A motor controller in a drone's arm must shed its heat into the aluminium cover to which it is screwed. This piece fills the gap between them.

- The transistor bridge lies over a raised land on the cover, 28 by 28 mm with 3 mm corners.
- Bosses on the cover hold the board so that the gap over the land is 1.2 mm.
- The board is live at up to 50 V and the cover can be touched from outside, so the piece must insulate.
- It must take up small errors in the gap without bowing the 1.6 mm circuit board, whose screws form a 42 mm square.
- Board and cover come out together for service, under rotor vibration.
- Needed: 600 a year.

The gap is fixed by metal bosses, so the filler has to be soft and a little too thick. I cut it from 1.5 mm heat-conducting silicone sheet. Closed to 1.2 mm it is squeezed by 0.3 mm, or 20 %. That keeps both faces wetted when board or bosses are slightly off, without leaning hard on the board between its screws.

Silicone also insulates the live bridge from the cover, which a metal shim would not. Grease alone would not fill 1.2 mm reliably.

The outline matches the land, 28 by 28 mm with 3 mm corners. More area would touch nothing on the cover side, and less would leave part of the bridge without a path for its heat. A plain outline can be cut from sheet with a simple knife.

CAD program (build123d, mm):

```python
"""Thermal pad."""

from build123d import *

PAD = (28, 28)
PAD_T = 1.5
PITCH = {2.5: 0.45, 3: 0.5, 4: 0.7, 5: 0.8}
BASE = (Align.CENTER, Align.CENTER, Align.MIN)


def drill(holes):
    """Cuts the holes into the part being built. A blind thread's core hole goes three pitches deeper."""
    for hole in holes:
        with Locations(Plane(hole.at, z_dir=hole.along)):
            Cylinder(hole.d / 2, hole.depth, align=BASE, mode=Mode.SUBTRACT)
            if hole.kind == "tap" and hole.blind:
                Cylinder((hole.d - PITCH[hole.d]) / 2, hole.depth + 3 * PITCH[hole.d], align=BASE, mode=Mode.SUBTRACT)
            if hole.sink:
                Cone(hole.sink / 2, hole.d / 2, (hole.sink - hole.d) / 2, align=BASE, mode=Mode.SUBTRACT)


size = (*PAD, PAD_T)
radius = 3
holes = ()

with BuildPart() as unit:
    with BuildSketch():
        RectangleRounded(*size[:2], radius)
    extrude(amount=size[2])
    drill(holes)

result = unit.part
```
